In a saw's hand vise, a quarter turn of a lever presses the jaw the last 1.5 mm onto the bar; this hub carries the lever, a steel plate 15 mm thick and 22 mm wide at its inner end, and turns 150 N at 175 mm from its axis into 9 kN. It works in a left-hand Tr34 × 6 thread, 28 mm long, in the end plate of the jaw's arm, and turns on a 20 mm vise screw that must not be dragged round. The screw holds it endways between a 28 mm shoulder, 6 mm thick with a handwheel on its outer face, and a collar 48.6 mm further in, with a 20 × 35 × 10 mm thrust bearing under the shoulder and a 2 mm washer at the collar; coolant reaches it, and 150 are needed a year.

The lever is welded on, so the hub is turned from S235 bar and gets a milled flat for it, 23.5 mm wide and 21.5 mm from the axis.

The body is 49 mm across and 22 mm long. Its 35.1 mm recess is 15.5 mm deep: it takes the bearing and 5.5 mm of the screw's shoulder, and leaves 0.5 mm to the handwheel. From the bearing's seat to the inner end the hub measures 36.5 mm, which with bearing and washer leaves 0.1 mm of play at the collar.

The stem has 19 mm of full thread, all of it inside the plate whether the vise is open or clamped. The thread's lead angle is 3.5°, so friction holds the lever. Next to the body the stem is relieved to 27 mm over 9 mm, where the threading tool runs out. That ring round the 20 mm bore is the weakest section: 9,000 N on 258 mm² gives 35 MPa.

The part in build123d (millimetres):

```python
"""Quick hub. Its shoulder lies on z = 0 and its thread runs down through the end plate."""

from build123d import *

VISE_SCREW_D = 20
QUICK_D = 34
QUICK_PITCH = 6
QUICK_STEM = 30
QUICK_RELIEF = 9
THRUST_T = 6
QUICK_LONG = 22
WHEEL_GAP = 0.5
CUT = Mode.SUBTRACT


def block(x, y, z, mode=Mode.ADD):
    """A box between pairs of coordinates."""
    with Locations((sum(x) / 2, sum(y) / 2, sum(z) / 2)):
        Box(abs(x[1] - x[0]), abs(y[1] - y[0]), abs(z[1] - z[0]), mode=mode)


def outline(points):
    """A sketch through (u, v) or (u, v, corner radius)."""
    if isinstance(points, Sketch):
        return points
    with BuildSketch(mode=Mode.PRIVATE) as sketch:
        Polygon(*[p[:2] for p in points], align=None)
        for p in points:
            if len(p) > 2 and p[2]:
                fillet(sketch.vertices().sort_by_distance((*p[:2], 0))[0], p[2])
    return sketch.sketch


def turned(points, mode=Mode.ADD, place=Pos()):
    """An outline in (radius, z), revolved about z of the place."""
    add(place * revolve(Plane.XZ * outline(points), Axis.Z, mode=Mode.PRIVATE), mode=mode)


THRUST_BALL_BEARING_OD = 35  # outside diameter of the housing washer
THRUST_BALL_BEARING_H = 10  # height
QUICK_HUB_R, QUICK_FLAT, QUICK_SEAT = 24.5, 21.5, QUICK_LONG + WHEEL_GAP - THRUST_T - THRUST_BALL_BEARING_H
QUICK_BORE = THRUST_BALL_BEARING_OD + 0.1  # for bearing 51104, on which the hub turns without dragging the screw round
QUICK_ROOT = (QUICK_D - QUICK_PITCH) / 2 - 0.5
QUICK_STEM_SHAPE = [(QUICK_ROOT, -QUICK_STEM), (QUICK_D / 2, 2 - QUICK_STEM), (QUICK_D / 2, -QUICK_RELIEF)]

with BuildPart() as hub:
    turned([(VISE_SCREW_D / 2, -QUICK_STEM), *QUICK_STEM_SHAPE, (QUICK_ROOT, -QUICK_RELIEF), (QUICK_ROOT, 0), (QUICK_HUB_R, 0), (QUICK_HUB_R, QUICK_LONG - 1), (QUICK_HUB_R - 1, QUICK_LONG),
            (QUICK_BORE / 2, QUICK_LONG), (QUICK_BORE / 2, QUICK_SEAT), (VISE_SCREW_D / 2, QUICK_SEAT)])
    block((-QUICK_HUB_R, -QUICK_FLAT), (-QUICK_HUB_R, QUICK_HUB_R), (0, QUICK_LONG), CUT)

result = hub.part
```
